This board carries the electronics of a 19 g indoor quadcopter and holds its four motors. Sizes in mm from its centre.

- Motor axes: 45 out on ±x and ±y. Each motor's holder slides over an arm; its tunnel, 2.3 wide and 1.75 high, reaches from 21.8 to a stop at 41.3.
- The holder's spring jaws, 1.2 long at 31 out, stand 0.77 either side of the arm's centreline. They must latch, spread by 0.22 each.
- USB socket, 7.5 wide, underneath: mouth at (10.9, -17.6), 0.7 beyond the edge.
- Antenna at (14, 14), button at (-14.9, -11.6).
- Card field: 2 x 10 holes of 0.65 at 1.27 pitch, centred on (11.7, 0).
- Wire pairs, 1.8 apart along x: motors at x -5.6, y 3.4 to 12.7, equally spaced; cell (-13.1, -2.7), along y; charging (14, -9.6); serial (2.4, 5.9).
- Thrust 0.11 N per motor; falls from 1 m.
- 6,000 a year.

One piece has to be circuit and structure, so I use four-layer FR4, etched, drilled and routed. At 1.6 mm thick and 2.1 mm wide, an arm enters the 1.75 x 2.3 mm tunnel with a little play.

The jaws need an edge 0.77 + 0.22 = 0.99 mm from the centreline. The arm's edge is at 1.05, so I rout a seat 0.06 mm deep into both edges at 31 mm. It is 1.6 mm long with ramped ends, which lets the jaws drop in and still climb out. Small chamfers on the arm's end lead it into the tunnel.

Thrust gives 0.11 x 23 = 2.5 N mm at the root, or 2.8 MPa. Falls are the real load, so each arm widens into the body through tangent arcs without a notch.

Between the arms the outline swells into four points, which give the antenna and the button their places; each has a 1 mm hole. A small ledge brings the edge out to y = -16.9 behind the USB mouth. Motor wires get 0.7 mm holes; the cell leads, which carry the current of all four motors, get 0.8 mm.

The model, in build123d:

```python
"""Frame board."""

import math
from build123d import *

MOTOR_RADIUS = 45
ARM_ANGLES = (-90, 180, 90, 0)
BOARD_T = 1.6
ARM_W, ARM_LEAD_IN = 2.1, 0.15
ARM_STOP = 3.7  # from the motor's axis to the lips of the mount, which stop the arm's end short of the can
ARM_END = MOTOR_RADIUS - ARM_STOP
SEAT_AT, SEAT_L, SEAT_DEPTH, SEAT_RAMP = 14, 1.6, 0.06, 0.2  # from the motor's axis: a shallow seat in both edges, which the mount's clip drops into
ROOT_START, ROOT_KNEE, WAIST, STAR_FLANK = 22, (17.6, 1.95), (15.5, 5.1), (18.8, 16.9)
STAR, STAR_HOLE_D = 17.6, 1.0
TAB_X0, TAB_X1, TAB_Y, TAB_SLANT = 6.4, 15, -16.9, 1.0  # ledge for the USB socket
ROUTER_R = 0.8
FIELD_AT, FIELD_PITCH, FIELD_ROWS, FIELD_HOLE_D = (11.7, 0), 1.27, 10, 0.65  # 2 x 10 header, 1.27 mm pitch
WIRE_PITCH, WIRE_HOLE_D, LEAD_HOLE_D = 1.8, 0.7, 0.8
MOTOR_PADS = [(-5.6, 3.4 + 3.1 * k) for k in range(4)]
CELL_PADS, CHARGE_PADS, SERIAL_PADS = (-13.1, -2.7), (14.0, -9.6), (2.4, 5.9)


def pair(centre, angle=0):
    """The two holes of a wire pair."""
    step = Vector(WIRE_PITCH / 2, 0).rotate(Axis.Z, angle)
    return [(centre[0] + s * step.X, centre[1] + s * step.Y) for s in (-1, 1)]


def board_outline():
    with BuildSketch() as seat:
        Trapezoid(SEAT_L + 2 * SEAT_RAMP, SEAT_DEPTH, math.degrees(math.atan2(SEAT_DEPTH, SEAT_RAMP)), align=(Align.CENTER, Align.MIN))
        fillet(seat.vertices().group_by(Axis.Y)[-1], ROUTER_R)
    with BuildSketch() as outline:
        with BuildLine():
            Polyline((ARM_END, 0), (ARM_END, ARM_W / 2 - ARM_LEAD_IN), (ARM_END - ARM_LEAD_IN, ARM_W / 2), (ROOT_START, ARM_W / 2))
            root = TangentArc((ROOT_START, ARM_W / 2), ROOT_KNEE, tangent=(-1, 0))
            knee = TangentArc(ROOT_KNEE, WAIST, tangent=root % 1)
            flank = TangentArc(WAIST, STAR_FLANK, tangent=knee % 1)
            mirror(about=Plane(origin=(0, 0, 0), z_dir=(1, -1, 0)))
            TangentArc(STAR_FLANK, STAR_FLANK[::-1], tangent=flank % 1)
            mirror(about=Plane.YZ)
            mirror(about=Plane.XZ)
        make_face()
        Polygon((TAB_X0, TAB_Y), (TAB_X1, TAB_Y), (TAB_X1, TAB_Y + 2), (TAB_X0 - TAB_SLANT, TAB_Y + 2), align=None)
        fillet([v for v in outline.vertices() if WAIST[1] + 0.1 < v.X < TAB_X1 and v.Y < -WAIST[0] + 0.1], ROUTER_R)
        with PolarLocations(MOTOR_RADIUS - SEAT_AT, len(ARM_ANGLES)), PolarLocations(ARM_W / 2, 2, start_angle=90):
            add(seat.sketch, rotation=90, mode=Mode.SUBTRACT)
    return outline.sketch


outline = board_outline()
with BuildPart() as board:
    extrude(outline, amount=BOARD_T, dir=(0, 0, 1))
    with GridLocations(2 * STAR, 2 * STAR, 2, 2):
        Hole(STAR_HOLE_D / 2)
    with Locations(FIELD_AT), GridLocations(FIELD_PITCH, FIELD_PITCH, 2, FIELD_ROWS):
        Hole(FIELD_HOLE_D / 2)
    with Locations(*[hole for centre in (*MOTOR_PADS, CHARGE_PADS, SERIAL_PADS) for hole in pair(centre)]):
        Hole(WIRE_HOLE_D / 2)
    with Locations(*pair(CELL_PADS, 90)):
        Hole(LEAD_HOLE_D / 2)

result = board.part
```
